The body of a sealed servo motor holds the stator and passes 500 W to air blown along its outside. Distances run from its front end (z = 0) and the shaft's axis. The stator stack, 170.25 to 170.37 mm across and 270 long, enters from the rear, starts at z = 78 and reacts 150 Nm. End shields enter both ends with 169.9 mm spigots, 8 long, with O-rings, each on four M8 screws at x = ±55.5, y = ±76. Mounting screws with 24 mm washers at x, y = ±76 are turned from behind, alongside the body. A power box, 80 by 72 mm, stands on top at z = 380 on four M4 screws, 54 by 61 apart, and is placed by two 3 mm dowels pressed into the body at x = ±32.5, z = 368; its leads and an M6 earth screw pass under it. An air hood, 196 mm inside, covers the rear 115 mm, with 2 mm lips at x = ±57 reaching down to y = 88. It also carries an M8 lifting eye and a riveted rating plate. IP65; 300 a year.

A constant section with cooling grooves calls for an extrusion: 300 lengths of 418 mm are 125 m a year in 6063-T6. The length lets the power box, which ends at z = 416, stand wholly on it.

- The section is a 190 mm square with its corners recessed to 127 mm, which clears the mounting washers by 0.5 mm.
- R10 in each recess leaves 8.9 mm of wall round the stack; a sharp corner would leave 4.8.
- Three 5 mm grooves on each side of each flat add cooling surface. The outermost top ones, 10 mm deep, also take the hood's lips.
- The 168 mm raw bore is opened to 170 H7 from the rear down to z = 78, so a 1 mm shoulder stops the stack. The fit is 0.21 to 0.37 mm tight, made with the housing at 170 °C.
- Both ends have 20° lead-ins for the O-rings.
- The box's seat is milled flat, with a 24 mm hole for the leads.

The part in build123d (millimetres):

```python
"""Housing; z = 0 is its front end, and Y points up.

A name that ends in _AT is a distance behind the motor's mounting face, which lies 16 mm ahead of that end.
"""

from functools import cache
from math import radians, tan
from build123d import *

PITCH = {2.5: 0.45, 3: 0.5, 4: 0.7, 5: 0.8, 6: 1, 8: 1.25, 10: 1.5, 12: 1.75}
TAP_DRILL = {2.5: 2.05, 3: 2.5, 4: 3.3, 5: 4.2, 6: 5, 8: 6.8, 10: 8.5, 12: 10.2}
DRILL_POINT = 140
DOWEL_D = 3
DOWEL_HOLE = 5.5
FLANGE_T = 16
HOUSING, HOUSING_ARM, HOUSING_L = 190, 127, 418
HOUSING_AT = FLANGE_T
RECESS_R = 10  # the wall under the recesses' corners carries the shrink fit of the stack
RIB_R = 0.8
GROOVE, GROOVE_FIRST, GROOVE_PITCH = 5, 39, 9
GROOVE_DEPTHS = (4, 8, 10)
SIDE_GROOVE_DEPTHS = (4, 5, 5)
RAW_BORE, SEAT_D, SPIGOT_L = 168, 170, 8
TIE_M, TIE_PITCH, TIE_THREAD = 8, (111, 152), 21  # the shields' screws
EYE_M, EYE_X, EYE_AT, EYE_THREAD = 8, 83, 299, 15
RATING_AT = 74
RIVET_D = 2.5
RIVET_PITCH = 70
RIVET_HOLE = 6
STACK_AT = 94
BOX_AT = 396
BOX_SEAT, BOX_SEAT_AT = HOUSING / 2 - 0.5, 359  # the box stands metal to metal on a milled flat of the housing
BOX_M = 4
BOX_PITCH = (54, 61)
BOX_THREAD = 9
BOX_DOWELS = ((-32.5, -12), (32.5, -12))  # off the middle, so that the box goes on one way only
LEAD_WAY, LEAD_DRILL = (-5, 9), 24  # the leads' way from the stator, behind its head
EARTH_M, EARTH_SPOT = 6, (-3, -13)  # in the housing itself, under the box
HIGH = (Align.CENTER, Align.CENTER, Align.MAX)


def corners(across, high=None):
    return [(sx * across / 2, sy * (high or across) / 2) for sx, sy in ((1, 1), (-1, 1), (-1, -1), (1, -1))]


def up(z):
    return Plane.XY.offset(z)


def down(z):
    return Plane((0, 0, z), x_dir=(1, 0, 0), z_dir=(0, 0, -1))


def top(y):
    """A face that looks up, on a piece that lies along Z: its own x is X, its own y is -Z."""
    return Plane((0, y, 0), x_dir=(1, 0, 0), z_dir=(0, 1, 0))


def outline(points, plane=Plane.XY):
    """A closed outline; a point's third number rounds that corner."""
    with BuildSketch(plane) as sketch:
        Polygon(*[p[:2] for p in points], align=None)
        for x, y, radius in (p for p in points if len(p) == 3):
            fillet(sketch.vertices().sort_by_distance((x, y, 0))[0], radius)
    return sketch.sketch


def section(points):
    """Half the section of a round piece, as (radius, z)."""
    return outline(points, Plane.XZ)


def core_depth(m, thread):
    return thread + 2 * PITCH[m]


@cache
def tapped(m, thread):
    """A blind tapped hole, from z = 0 down, with the tap drill's run-on and point."""
    core, deep = TAP_DRILL[m] / 2, core_depth(m, thread)
    with BuildPart() as hole:
        revolve(section([(0, 0), (m / 2, 0), (m / 2, -thread), (core, -thread), (core, -deep), (0, -deep - core / tan(radians(DRILL_POINT / 2)))]), Axis.Z)
    return hole.part


def dowel_seat():
    """A blind reamed hole, from z = 0 down, into which a dowel is pressed."""
    with BuildPart() as hole:
        Cylinder(DOWEL_D / 2, DOWEL_HOLE, align=HIGH)
    return hole.part


@cache
def housing_profile():
    """The extruded section: a cross with three cooling grooves on each side of each flat."""
    with BuildSketch() as profile:
        Rectangle(HOUSING, HOUSING_ARM)
        Rectangle(HOUSING_ARM, HOUSING)
        fillet(profile.vertices().filter_by(lambda v: abs(abs(v.X) - abs(v.Y)) < 1), RECESS_R)
        for start, depths in ((90, GROOVE_DEPTHS), (0, SIDE_GROOVE_DEPTHS)):
            for k, depth in enumerate(depths):
                with PolarLocations(HOUSING / 2, 2, start), GridLocations(0, 2 * (GROOVE_FIRST + k * GROOVE_PITCH), 1, 2):
                    SlotOverall(2 * depth, GROOVE, mode=Mode.SUBTRACT)
        fillet(profile.vertices().filter_by(lambda v: max(abs(v.X), abs(v.Y)) > HOUSING / 2 - 0.01), RIB_R)
        Circle(RAW_BORE / 2, mode=Mode.SUBTRACT)
    return profile.sketch


HOUSING_FRONT_BORE = [(SEAT_D / 2 + 0.55, 0), (SEAT_D / 2, 1.5), (SEAT_D / 2, SPIGOT_L + 2), (RAW_BORE / 2 - 1, SPIGOT_L + 2)]
HOUSING_REAR_BORE = [(SEAT_D / 2 + 0.55, HOUSING_L), (SEAT_D / 2, HOUSING_L - 1.5), (SEAT_D / 2, STACK_AT - HOUSING_AT), (RAW_BORE / 2 - 1, STACK_AT - HOUSING_AT)]
RIVETS_AT = (RATING_AT - RIVET_PITCH / 2, RATING_AT + RIVET_PITCH / 2)
UNDER_BOX = Plane((0, BOX_SEAT, BOX_AT - HOUSING_AT), x_dir=(-1, 0, 0), z_dir=(0, 1, 0))  # the power box's own x and y, on the housing

with BuildPart() as housing:
    extrude(housing_profile(), HOUSING_L)
    for bore in (HOUSING_FRONT_BORE, HOUSING_REAR_BORE):
        revolve(section([*bore, (0, bore[-1][1]), (0, bore[0][1])]), Axis.Z, mode=Mode.SUBTRACT)
    with Locations(down(0), up(HOUSING_L)), Locations(*corners(*TIE_PITCH)):
        add(tapped(TIE_M, TIE_THREAD), mode=Mode.SUBTRACT)
    with Locations((0, BOX_SEAT, BOX_SEAT_AT - HOUSING_AT)):
        Box(2 * GROOVE_FIRST, 1, HOUSING_L, align=(Align.CENTER, Align.MIN, Align.MIN), mode=Mode.SUBTRACT)
    with Locations(UNDER_BOX):
        with Locations(LEAD_WAY):
            Hole(LEAD_DRILL / 2, 20)
        with Locations(EARTH_SPOT):
            Hole(EARTH_M / 2, 20)
        with Locations(*corners(*BOX_PITCH)):
            add(tapped(BOX_M, BOX_THREAD), mode=Mode.SUBTRACT)
        with Locations(*BOX_DOWELS):
            add(dowel_seat(), mode=Mode.SUBTRACT)
    with Locations(top(HOUSING / 2)), Locations(*[(0, HOUSING_AT - at) for at in RIVETS_AT]):
        Hole(RIVET_D / 2, RIVET_HOLE)
    with Locations(top(HOUSING_ARM / 2)), Locations((EYE_X, HOUSING_AT - EYE_AT)):
        add(tapped(EYE_M, EYE_THREAD), mode=Mode.SUBTRACT)

result = housing.part
```
